- Floor of a plate reader's dark measuring chamber; it carries the stage's cross axis. Datum: x from the middle, y back from the reader's front.
- Walls with M4 clearance holes, 4 mm below the floor's top: sides at x = ±194 (y 70, 355), front at y 46 (x = ±175). Behind y 390 a motor sweeps past at floor level.
- On top: two rails at y 95 and 330, M3 screws every 40 mm from x -37 to 163. Two 4 mm stop pins at y 107, x -57 and 183.
- Belt drive, 28 N: motor below at (-100, 250), boss 22 mm, M3 on a 26 mm square, shifting ±1.5 mm to tighten. Idler screw M4 at (140, 250).
- M8 sensor at (-45, 205).
- A 20 mm lens at (0, 150) passes light down to a board on M3 standoffs at x = ±15.
- A spilled plate, 128 x 85 mm, 35 ml, must not reach the drives. Above the floor, the plate's middle travels to x ±87 and back to y 188.
- 200 a year.

Both rails, the belt drive and the lens must keep their places to each other, so one plate carries them all. It is routed from 8 mm 6061 aluminium and anodised black against stray light. The thickness leaves 2 mm above and below the M4 threads in its edges.

The plate measures 388 x 329 mm and ends at y 375, 15 mm before the sweeping motor.

The motor's screws sit in slots with 1.5 mm of play each way, and its boss in a 25.2 mm hole, so the motor slides to tighten the belt.

The lens lies in a seat 20.1 mm wide and 3 mm deep, over an 18 mm hole. Round it is a sump, 310 x 117 mm and 3 mm deep. An island of 44 x 30 mm keeps the lens and the standoff threads above the liquid that collects, and a round one of 20 mm does the same for the sensor and its nut. The sump holds 104 ml, three times a spill, and no hole pierces it. The plate's edges travel out to x ±151 and back to y 231, and the sump reaches x ±155 and y 232. If it ended at y 193, in front of the sensor, part of a spill could land up to 38 mm behind it, on the side of the belt drive. At y 232 it still leaves 3 mm to the slots of the motor's screws. In front the sump starts at y 115. The plate travels over the strip before it too, but the sump lies between that strip and the belt drive.

The model, in CadQuery:

```python
"""Chamber floor."""

import cadquery as cq

SIDES = (-1, 1)
PITCH = {2: 0.4, 3: 0.5, 4: 0.7, 5: 0.8, 8: 1}
CLEAR, TIGHT = {3: 3.4, 4: 4.5, 5: 5.5}, 0.02  # holes for pressed pins and bushes are reamed TIGHT under size


def grid(x, y, dx, dy):
    """The points dx and dy to each side of (x, y)."""
    return sorted({(x + i * dx, y + j * dy) for i in SIDES for j in SIDES})


PLATE = 8
WALL_X = 194
FRONT_Y = 46
BACK_Y = 375
WALL_SCREWS = (70, 355)
EDGE_SCREWS = (-175, 175)
SUMP = [(155, 115, 8), (155, 232, 8)]  # reaches behind the plate's rear edge, y 231
SEAT_X = 86
READ_Y = 150
OVERRUN = 1
TAKE_UP = 1.5
X_END = SEAT_X + OVERRUN
RAIL_X = 63
CARRIAGE_L = 58.8
X_RAILS = (95, 330)
X_RAIL_HOLES = [(RAIL_X + 40 * k - 100, y) for y in X_RAILS for k in range(6)]
BUMPER = (4, 7, 10)
STOP_REACH = (CARRIAGE_L + BUMPER[1]) / 2
X_STOPS = grid(RAIL_X, X_RAILS[0] + 12, X_END + STOP_REACH, 0)
X_MOTOR = (-100, 250)
X_SPAN = 240
X_SENSOR = (-45, 205)
PORT = (0, READ_Y)
DIODE_HOLES = grid(*PORT, 15, 0)


def taps(face, points, size, depth, way):
    """Blind threads, drilled three pitches deeper."""
    thread = face.pushPoints(points).circle(size / 2).extrude(way * depth)
    drill = face.pushPoints(points).circle((size - PITCH[size]) / 2).extrude(way * (depth + 3 * PITCH[size]))
    return thread.union(drill)


top = cq.Workplane("XY", origin=(0, 0, PLATE))

floor = (
    top.pushPoints([(0, (FRONT_Y + BACK_Y) / 2)])
    .rect(2 * WALL_X, BACK_Y - FRONT_Y)
    .extrude(-PLATE)
    .edges("|Z")
    .fillet(2)
)
floor = floor.pushPoints(X_RAIL_HOLES + DIODE_HOLES).hole(3)
floor = floor.pushPoints(X_STOPS).hole(4 - TIGHT)
floor = floor.pushPoints([(X_MOTOR[0] + X_SPAN, X_MOTOR[1])]).hole(4)
floor = floor.pushPoints([X_SENSOR]).hole(8)
floor = floor.pushPoints([PORT]).cboreHole(18, 20.1, 3)  # seat of the absorbance lens

# The sump runs around two islands, which hold the port and the sensor
(sump_x, sump_y0, sump_r), (_, sump_y1, _) = SUMP
island = top.pushPoints([PORT]).slot2D(44, 30).extrude(-3)
sensor_island = top.pushPoints([X_SENSOR]).circle(10).extrude(-3)
sump = (
    top.pushPoints([(0, (sump_y0 + sump_y1) / 2)])
    .rect(2 * sump_x, sump_y1 - sump_y0)
    .extrude(-3)
    .edges("|Z")
    .fillet(sump_r)
    .cut(island)
    .cut(sensor_island)
)
floor = floor.cut(sump)

# A NEMA 14 face that slides along the belt
floor = floor.pushPoints([X_MOTOR]).hole(22.2 + 2 * TAKE_UP)
floor = floor.pushPoints(grid(*X_MOTOR, 13, 13)).slot2D(2 * TAKE_UP + CLEAR[3], CLEAR[3]).cutBlind(-PLATE)

# Threads in the edges, for the walls
for s in SIDES:
    side = cq.Workplane("YZ", origin=(s * WALL_X, 0, 0))
    floor = floor.cut(taps(side, [(y, PLATE / 2) for y in WALL_SCREWS], 4, 12, -s))
front = cq.Workplane("XZ", origin=(0, FRONT_Y, 0))
floor = floor.cut(taps(front, [(x, PLATE / 2) for x in EDGE_SCREWS], 4, 12, -1))

result = floor
```
